Under a puzzle cube stands the motor that turns its bottom face, and this part holds it on the lid of a box. The datum is the cube's vertical axis at the lid's top.

- Motor: 42.3 mm square, 38 long, shaft up, flange at z = 42. Its leads leave the +y side 4.5 mm above its lower end, through an outlet 7 wide and 3 high.
- Two long M3 screws come from under the lid at (15.5, 15.5) and (-15.5, -15.5), and run through the motor into its front.
- Four uprights slide in along ±x and ±y on flat tongues, 45 wide and 1.6 thick, with 4 mm cut off their front corners. They must be guided sideways and stop with the tongue's end 22.5 from the axis.
- A push on an upright brings up to 100 N against that stop. A jammed motor gives 0.27 N m about the axis.
- Indoors, but up to 55 °C in a parked car.
- Ten a year.

The motor's lower end has to stand at z = 42 - 38 = 4, so the socket has a 4 mm floor. Its walls rise to 13 mm and surround the lowest 9 mm of the motor with 0.2 of play a side. The two long screws clamp floor and motor to the lid, so the walls only have to stop it from turning.

Outside, the socket is 45 square. Its faces lie 22.5 from the axis and are themselves the stops. A tongue's end is 37 wide and 1.6 high, so 100 N presses with 1.7 MPa.

Between the four tongues lie quarter discs of 30 mm radius, 3 thick. Their straight edges guide each tongue with 0.2 a side, and short diagonal necks, matching the cut corners, tie them to the socket. One piece thus places the motor and all four uprights.

A notch 9 wide in the +y wall lets the leads out.

At ten a year I print it in PETG, for the heat, foot down and solid, because it is clamped under the motor.

The part in CadQuery (millimetres):

```python
"""Pedestal."""

import math

import cadquery as cq

AXIS_H = 98  # cube's centre above the lid
FLANGE = 56  # motor flanges from the cube's centre
PLAY = 0.2  # a side, between printed faces and what is pushed into them
M3_CLEAR = 3.4
MOTOR_S = 42.3
MOTOR_L = 38
MOTOR_PITCH = 31
SEAT_S, SEAT_R = MOTOR_S + 2 * PLAY, 1
FRAME_W = 45  # the socket and the uprights' tongues
TONGUE_CORNER = 4
FOOT_T = 3
LOBE_R = 30
SOCKET_H = 13
SOCKET_FLOOR = AXIS_H - FLANGE - MOTOR_L
LEAD_NOTCH = 9
MOTOR_HOLES = [(x * MOTOR_PITCH / 2, y * MOTOR_PITCH / 2) for x, y in ((1, 1), (-1, -1), (-1, 1), (1, -1))]
PEDESTAL_HOLES = MOTOR_HOLES[:2]

half, edge = FRAME_W / 2, FRAME_W / 2 + PLAY
arc_mid = edge + LOBE_R * math.sqrt(0.5)

# a quarter disc and the neck that ties it to the socket
neck = (
    cq.Workplane("XY")
    .polyline([(half, edge - TONGUE_CORNER), (half + TONGUE_CORNER, edge), (edge, half + TONGUE_CORNER), (edge - TONGUE_CORNER, half)])
    .close()
    .extrude(FOOT_T)
)
lobes = (
    cq.Workplane("XY")
    .moveTo(edge, edge)
    .lineTo(edge + LOBE_R, edge)
    .threePointArc((arc_mid, arc_mid), (edge, edge + LOBE_R))
    .close()
    .extrude(FOOT_T)
    .union(neck)
    .mirror("YZ", union=True)
    .mirror("XZ", union=True)
)

# takes the rear cap of a NEMA 17
seat = (
    cq.Workplane("XY", origin=(0, 0, SOCKET_FLOOR))
    .rect(SEAT_S, SEAT_S)
    .extrude(SOCKET_H)
    .edges("|Z")
    .fillet(SEAT_R)
)

# way out for the leads
notch = (
    cq.Workplane("XY", origin=(0, half, SOCKET_FLOOR + 2))
    .rect(LEAD_NOTCH, LEAD_NOTCH)
    .extrude(SOCKET_H)
)

holes = cq.Workplane("XY").pushPoints(PEDESTAL_HOLES).circle(M3_CLEAR / 2).extrude(SOCKET_H)

result = (
    cq.Workplane("XY")
    .rect(FRAME_W, FRAME_W)
    .extrude(SOCKET_H)
    .union(lobes)
    .cut(seat)
    .cut(notch)
    .cut(holes)
)
```
